We need the top and front end of a 92 litre hydraulic oil tank on a field machine. Heights are from the two carrier beams; other sizes are from the tank's middle.

- **Side sheets:** outer faces 420 apart, upper edges 522 high, front edges 213 ahead, the corners between them rounded to 4.
- **Rear end:** a separate piece that brings its own strip of the top, which starts 194 behind the middle.
- **Front carrier beam:** M8 threads 240 ahead, 190 to each side.
- **Filler neck:** bore 54, 130 ahead on the centreline.
- **Cleaning lid:** 236 across, centred 70 behind, with six M6 screws on a 210 circle. An arm must pass.
- **Level gauge on the front:** two M12 studs, 120 to one side, 346.5 and 473.5 high.

The tank holds about 80 kg of oil, shakes all day and gets hosed. Yearly need: 25.

One folded sheet makes the top, the front end and the front foot, so the top front edge has no weld to leak. It is 2 mm stainless 304, laser-cut with all its holes and then folded: it needs no paint outside, and none can flake into the oil inside.

The sheet is 430 wide, which leaves a 5 mm ledge past each side sheet for a fillet weld. The rear end stays separate. Two ends over 500 deep on a top only 430 long would foul the press brake at the second fold.

The hatch is 180 across, enough for an arm. Six 9 mm holes around it take M6 rivet nuts, because 2 mm of sheet is too thin to tap. The nuts must be the closed-end kind: open ones would let hose water in, and oil out, along the screws' threads. The foot turns outward under the front end, with two 9 mm holes for the M8 bolts, where a spanner reaches them from above.

The part in build123d (millimetres):

```python
"""Tank shell. The origin is in the tank's middle at the underside of the top, 522 above the carrier beams; x runs left, y rearward, z up."""

import math
from build123d import *

SIDES = (1, -1)  # left, right
BEND = 1.5  # inside radius of every fold, in thicknesses
CLEAR = {3: 3.4, 5: 5.5, 6: 6.6, 8: 9, 10: 11, 12: 13.5, 14: 15.5, 16: 17.5}  # clearance holes
RIVET_NUT = {6: (9, 5, 13), 8: (11, 8, 18), 10: (13, 8, 20)}  # as set: hole, where the thread starts, length
OUTRIGGER_Y = (3420, 3900)
TANK_L = 430
TANK_SEAM = 194
FILLER = (0, -130, 54)
UNION_Z = 60
TANKS = {"oil": (-690, 420, 520, 190), "fuel": (-1045, 260, 360, 95)}  # x, width, height, half the pitch of its bolts; 92 and 39 litres
UNION, SUCTION, FUEL_UNION = (42, 32), (54, 44), (16, 8)  # outside and bore
UNIONS = {"oil": {"suction": (140, SUCTION), "charge": (50, UNION), "return": (-140, UNION)}, "fuel": {"return": (40, FUEL_UNION), "suction": (-40, FUEL_UNION)}}
HATCH_Y, HATCH_D, HATCH_SCREWS, GAUGE_AT, GAUGE_PITCH = 70, 180, [(105, 60 * k) for k in range(6)], (-120, 410), 127


def turn2(point, angle):
    """A point of the plane turned about its origin."""
    c, s = math.cos(math.radians(angle)), math.sin(math.radians(angle))
    return point[0] * c - point[1] * s, point[0] * s + point[1] * c


def pierced(face, holes=(), slots=(), windows=()):
    """A face less holes (x, y, d), slots (x, y, length, d, angle) and windows (sketches)."""
    with BuildSketch() as sketch:
        add(face)
        for x, y, d in holes:
            with Locations((x, y)):
                Circle(d / 2, mode=Mode.SUBTRACT)
        for x, y, length, d, angle in slots:
            with Locations((x, y)):
                SlotCenterToCenter(length, d, rotation=angle, mode=Mode.SUBTRACT)
        for window in windows:
            add(window, mode=Mode.SUBTRACT)
    return sketch.sketch


def outline(corners, holes=(), slots=(), windows=()):
    """A polygon through corners (x, y) or (x, y, radius)."""
    with BuildSketch() as sketch:
        Polygon(*[c[:2] for c in corners], align=None)
        for c in corners:
            if len(c) > 2:
                fillet(sketch.vertices().sort_by_distance((*c[:2], 0))[0], c[2])
    return pierced(sketch.sketch, holes, slots, windows)


def oblong(x0, y0, x1, y1, r=0, holes=(), slots=(), windows=()):
    return outline([(x, y, r) if r else (x, y) for x, y in ((x0, y0), (x1, y0), (x1, y1), (x0, y1))], holes, slots, windows)


def raise_(sketch, height, plane=Plane.XY, mode=Mode.ADD):
    """Extrudes a sketch from a plane, in the part that is being built."""
    extrude(plane * sketch, amount=height, dir=plane.z_dir, mode=mode)


def fold(plane, a, b, t, angle, wall, holes=(), slots=(), windows=()):
    """Adds an edge flange along a to b (the sheet lies to its left). wall: its flat length, or its corners, measured from b. Returns the flange's plane."""
    a, b = plane.from_local_coords(a), plane.from_local_coords(b)
    edge, width = Plane(b, x_dir=a - b, z_dir=plane.z_dir), (a - b).length
    pivot = Axis(edge.from_local_coords((0, 0, t + BEND * t if angle > 0 else -BEND * t)), edge.x_dir * math.copysign(1, angle))
    section = Face(Wire.make_polygon([edge.from_local_coords(p) for p in ((0, 0, 0), (width, 0, 0), (width, 0, t), (0, 0, t))]))
    revolve(section, pivot, abs(angle))
    flange = Plane(pivot.position + (b - pivot.position).rotate(Axis((0, 0, 0), pivot.direction), abs(angle)), x_dir=edge.x_dir, z_dir=edge.z_dir.rotate(Axis((0, 0, 0), pivot.direction), abs(angle)))
    corners = wall if isinstance(wall, list) else [(0, 0), (width, 0), (width, wall), (0, wall)]
    raise_(outline(corners, holes, slots, windows), t, flange)
    return flange


def setback(t):
    """What a square fold takes from an outside size."""
    return t + BEND * t


def tank_shell(liquid, top=(), front=(), ends=SIDES, seam=0):
    """Top, ends and feet; with one end only, its top stops at a seam. top and front: holes, about the tank's middle and up from its foot."""
    t, (_, width, height, bolt) = 2, TANKS[liquid]
    wide, half, drop = width / 2 + 5, TANK_L / 2 - setback(t), height + 4 - 2 * setback(t)
    holes = {1: [(x, UNION_Z, size[0] + 0.3) for x, size in UNIONS[liquid].values()], -1: front}
    with BuildPart() as shell:
        raise_(oblong(-wide, -half if -1 in ends else seam, wide, half if 1 in ends else seam, holes=top), t)
        for s in ends:
            end = fold(Plane.XY, (s * wide, s * half), (-s * wide, s * half), t, -90, drop, [(wide + s * x, height + 4 - setback(t) - z, d) for x, z, d in holes[s]])
            foot = (OUTRIGGER_Y[1] - OUTRIGGER_Y[0] - TANK_L) / 2 - BEND * t
            fold(end, (2 * wide, drop), (0, drop), t, 90, foot + 16, [(wide + k * bolt, foot, CLEAR[8]) for k in SIDES])
    return shell.part


def hatch_holes(d, y=0):
    return [(turn2((r, 0), angle)[0], y + turn2((r, 0), angle)[1], d) for r, angle in HATCH_SCREWS]


gauge = [(GAUGE_AT[0], GAUGE_AT[1] + s * GAUGE_PITCH / 2, 12.5) for s in SIDES]

result = tank_shell("oil", [FILLER, (0, HATCH_Y, HATCH_D), *hatch_holes(RIVET_NUT[6][0], HATCH_Y)], gauge, [-1], TANK_SEAM)
```
